Design the housing that guides and stops the battery of an indoor delivery robot, and carries two circuit boards above it.

Datum: x from the robot's middle, y rearward from the drive axle, z from the top of the floor plate, in mm.

- The battery, 149 wide, 228 long, 70 high and 4 kg, slides in from the rear along the floor plate, from y 14 to 242. Its lead rises at x -30, y 228.
- Floor plate: M4 threads at x ±90, y 45 and 140.
- Removable door: front face at y 245, screws at x ±94, z 18 and 55.
- Power board, 168 × 126, centred at y 139, holes 132 × 112 apart. Control board, 140 × 56, at y 44, holes 128 × 44 apart. Both need 7 mm of air beneath.
- Two cable clips face forward at x ±51, z 55.
- Frame posts limit the width to x ±101 near y 135; a computer hangs at z 126.
- Dry interior. 2,000 a year.

One folded sheet can be guide, stop, board shelf and door frame. I choose 2 mm S235, laser-cut, bent and zinc plated, since 2,000 a year don't pay for a pressing die.

The sheet forms a tunnel, 152 wide inside, with its roof 72 above the floor plate. The battery has 3 mm of play across and 2 mm above, and rests on the floor plate, so the bay doesn't carry its weight. A flange folded down at the front stops it at y 14. The same flange takes the two cable clips.

Feet 20 mm wide turn outward to the floor plate's threads and end at x ±98, clear of the posts. Tabs at the rear turn outward behind the door and hold its four clinch nuts. Eight holes in the roof take pressed-in standoffs for the boards. A notch 24 wide, open to the rear edge of the roof, lets the battery's lead slide in with it.

CAD program (OpenSCAD, mm):

```openscad
// Battery bay. A tunnel for the battery, with both boards on its roof.
//
// Here z counts from the ground, which lies 91 mm below the top of the floor plate.

$fn = 96;
eps = 0.01;

FLOOR_T = 6;  // thickness of the floor plate, or bottom plate
SHEET = 2;  // thickness of the bay's sheet
CLEAR_M4 = 4.5;  // clearance hole
DOOR_Y = 245;
CASTOR_H = 85;
FLOOR_Z = CASTOR_H + FLOOR_T;  // top of the bottom plate
LEAD_X = 51;
LEAD_Z = 146;
BATTERY_H = 70;
BAY_HALF = 78;
BAY_FRONT = 12;
BAY_FOOT = 20;
BAY_TAB = 26;
BAY_GAP = 2;
BAY_TOP = FLOOR_Z + BATTERY_H + BAY_GAP + SHEET;
BAY_SCREWS = [for (y = [45, 140], s = [-1, 1]) [s * 90, y]];
DOOR_SCREWS = [for (z = [18, 55], s = [-1, 1]) [s * 94, FLOOR_Z + z]];
STANDOFF_D = 4.2;
CLIP_STANDOFF_D = 7.1;
POWER_AT = [0, 139];
POWER_HOLES = [132, 112];
CONTROL_AT = [0, 44];
CONTROL_HOLES = [128, 44];
CLINCH_HOLE_M4 = 5.4;
BATTERY_PORT_X = -30;

// Four points round a centre.
function grid(centre, pitch) =
    [for (j = [-1, 1], i = [-1, 1]) centre + [i * pitch[0], j * pitch[1]] / 2];

function unit(v) = v / norm(v);
function left(way) = [-way[1], way[0]];

// One side of a bent sheet, at a distance to the left of its centre line.
function sheet_side(points, thickness, side) =
    let (n = len(points) - 1)
    [
        points[0] + left(unit(points[1] - points[0])) * side,
        for (i = [1 : n - 1])
            let (
                a = unit(points[i] - points[i - 1]),
                b = unit(points[i + 1] - points[i]),
                angle = acos(a * b),
                way = sign(cross(a, b)),
                turn = way * 1.5 * thickness,
                hub = points[i] - a * (1.5 * thickness * tan(angle / 2)) + left(a) * turn,
                steps = ceil($fn * angle / 360)
            )
            for (k = [0 : steps])
                let (w = way * angle * k / steps)
                hub + (left(a) * cos(w) - a * sin(w)) * (side - turn),
        points[n] + left(unit(points[n] - points[n - 1])) * side
    ];

// The section of bent sheet along a centre line, with an inner radius of one thickness.
module strip(points, thickness) {
    right_side = sheet_side(points, thickness, -thickness / 2);
    left_side = sheet_side(points, thickness, thickness / 2);
    polygon(concat(right_side, [for (i = [len(left_side) - 1 : -1 : 0]) left_side[i]]));
}

// A cutter through one thickness of sheet, upwards from z = 0.
module hole(d) {
    translate([0, 0, -eps])
        cylinder(d = d, h = SHEET + 2 * eps);
}

STANDOFFS = concat(grid(POWER_AT, POWER_HOLES), grid(CONTROL_AT, CONTROL_HOLES));
CLIP_STANDOFFS = [for (s = [-1, 1]) [s * LEAD_X, LEAD_Z]];

t = SHEET;
x = BAY_HALF - t / 2;
top = BAY_TOP - t / 2;
low = FLOOR_Z + t / 2;
front = BAY_FRONT + 2 * t;  // where the bends start
rear = DOOR_Y - 2 * t;
foot_front = BAY_SCREWS[0][1] - 15;
foot_rear = BAY_SCREWS[3][1] + 15;

module sheet() {
    translate([0, rear, 0])
        rotate([90, 0, 0])
            linear_extrude(height = rear - front)
                strip([[-x, FLOOR_Z + 2 * t], [-x, top], [x, top], [x, FLOOR_Z + 2 * t]], t);

    // the battery stops on this flange
    rotate([90, 0, 90])
        linear_extrude(height = 2 * (BAY_HALF - 12), center = true)
            strip([[front + 5, top], [BAY_FRONT + t / 2, top], [BAY_FRONT + t / 2, LEAD_Z - 10]], t);

    for (s = [-1, 1]) {
        // foot
        translate([0, foot_rear, 0])
            rotate([90, 0, 0])
                linear_extrude(height = foot_rear - foot_front)
                    strip([[s * x, low + 10], [s * x, low], [s * (BAY_HALF + BAY_FOOT), low]], t);

        // tab for the door
        translate([0, 0, FLOOR_Z + 9])
            linear_extrude(height = BATTERY_H - 15)
                strip([[s * x, rear - 5], [s * x, DOOR_Y - t / 2], [s * (BAY_HALF + BAY_TAB), DOOR_Y - t / 2]], t);
    }
}

difference() {
    sheet();

    for (p = BAY_SCREWS)
        translate([p[0], p[1], FLOOR_Z])
            hole(CLEAR_M4);

    for (p = CLIP_STANDOFFS)
        translate([p[0], BAY_FRONT, p[1]])
            rotate([-90, 0, 0])
                hole(CLIP_STANDOFF_D);

    for (p = STANDOFFS)
        translate([p[0], p[1], BAY_TOP - t])
            hole(STANDOFF_D);

    for (p = DOOR_SCREWS)
        translate([p[0], DOOR_Y - t, p[1]])
            rotate([-90, 0, 0])
                hole(CLINCH_HOLE_M4);

    // way for the battery's lead
    translate([BATTERY_PORT_X, rear, BAY_TOP - t - eps])
        linear_extrude(height = t + 2 * eps)
            offset(r = 4)
                square([24 - 2 * 4, 44 - 2 * 4], center = true);
}
```
